Design the sliding piece that bars thirteen frame slots when a cassette is lifted. Heights are from the seating edge, with the cassette standing; depths are from the side plate's inner face.

The slots are 6 mm high, with floors at 29.7 and every 10 above. Deeper than 3, the roof beside your piece comes down to 4.5 above the floor. Slot roots are 7 deep. Frames are 1.5 thick.

Your piece runs in an upright groove 13.2 wide and 5 deep, with a bed 13.6 wide and 10 deep from 20.5 to 159.5. It must drop 5 and then stop. A 4 mm shoulder screw with M3 thread guides it at 169.5. A foot meets its lower end at 5, with an M3 screw from below. On tool pins it sits 0.3 low.

Frames press it outward with 130 N and forward with 56 N. One frame 5 short of home must not free the others. No grease. 600 a year.

The teeth must lie beside the ribs when standing and across the slots after a 5 mm drop. I mill the comb from 6061-T6 with teeth and sliding flanks cut from one zero, and hard anodise it for dry sliding.

It is 13 wide. Thin legs of 4.9 run in the groove; between them a spine 9.7 deep, from 25.5 to 157.5, carries the teeth and lands on the bed's lower end after 5. Only 2.5 is left behind the gaps, so under load the spine leans on the bed 0.3 behind it.

The gaps are 6.1 high at the tips. Dropped, a tooth leaves 0.8 below and 1.3 above, less than a frame's 1.5. Deeper than 3 mm the gaps are only 5.1 high, so the tooth roots hang 1 lower. If a tip lands on a frame that is slightly out, the roots still bar the other slots by 1. Sitting 0.3 low, they leave just the 4.5 that the roof allows.

The model, in build123d:

```python
"""Comb. x runs up the cassette from the seating edge; the teeth point to +z.

z starts at the side plate's outer face. The inner face is at z = SIDE_T, so a depth d lies at SIDE_T - d.
"""

from math import radians, tan
from build123d import *

SIDE_T = 12
THREAD_PITCH = {3: 0.5, 4: 0.7}
CORE = {size: size - pitch for size, pitch in THREAD_PITCH.items()}
SLOTS, PITCH, FIRST_SLOT = 13, 10, 32.7
SLOT_W = 6
SLOT_Z = [FIRST_SLOT + i * PITCH for i in range(SLOTS)]
COMB_W = 13
COMB_Z = (5, 183.5)
GAP_W, GAP_DROP, GAP_DEPTH = 6.1, 0.3, 7.2  # the gaps stand back from shelves and roots
GAP_FLOORS = [z - SLOT_W / 2 - GAP_DROP for z in SLOT_Z]
CATCH, CATCH_IN = 1, 3
LEG_T, SPINE_T, SPINE_Z, SPINE_R = 4.9, 9.7, (25.5, 157.5), 3
LEG_IN = SIDE_T - LEG_T / 2
GUIDE_Z = 169.5
FOOT_TAP = (3, 7.5, 9)
UP = (Align.CENTER, Align.CENTER, Align.MIN)


def about(centre, width):
    return centre - width / 2, centre + width / 2


def corners(x, y):
    return [(x[0], y[0]), (x[1], y[0]), (x[1], y[1]), (x[0], y[1])]


def rounded(points, radius=0):
    """Sketch of a polygon with rounded corners."""
    with BuildSketch() as outline:
        Polygon(*points, align=None)
        if radius:
            fillet(outline.vertices(), radius)
    return outline.sketch


def bore(at, along, d, depth):
    with Locations(Plane(at, z_dir=along)):
        Cylinder(d / 2, depth, align=UP, mode=Mode.SUBTRACT)


def drilled(at, along, d, depth, point=118):
    """A blind hole that ends in the point of its drill."""
    bore(at, along, d, depth)
    with Locations(Plane(at, z_dir=along).offset(depth)):
        Cone(d / 2, 0, d / 2 / tan(radians(point / 2)), align=UP, mode=Mode.SUBTRACT)


def blind_thread(at, along, size, thread_depth, drill_depth):
    bore(at, along, size, thread_depth)
    drilled(at, along, CORE[size], drill_depth)


width = about(0, COMB_W)
with BuildPart() as comb:
    with BuildSketch(Plane.XY.offset(SIDE_T)):
        Polygon(*corners(COMB_Z, width), align=None)
    extrude(amount=-LEG_T)
    with BuildSketch(Plane.XY.offset(SIDE_T)):
        add(rounded(corners(SPINE_Z, width), SPINE_R))
    extrude(amount=-SPINE_T)
    with Locations([(floor, 0, SIDE_T) for floor in GAP_FLOORS]):
        for height, depth in (GAP_W, CATCH_IN), (GAP_W - CATCH, GAP_DEPTH):
            Box(height, COMB_W, depth, align=(Align.MIN, Align.CENTER, Align.MAX), mode=Mode.SUBTRACT)
    bore((GUIDE_Z, 0, SIDE_T), (0, 0, -1), 3, LEG_T)
    blind_thread((COMB_Z[0], 0, LEG_IN), (1, 0, 0), *FOOT_TAP)

result = comb.part
```
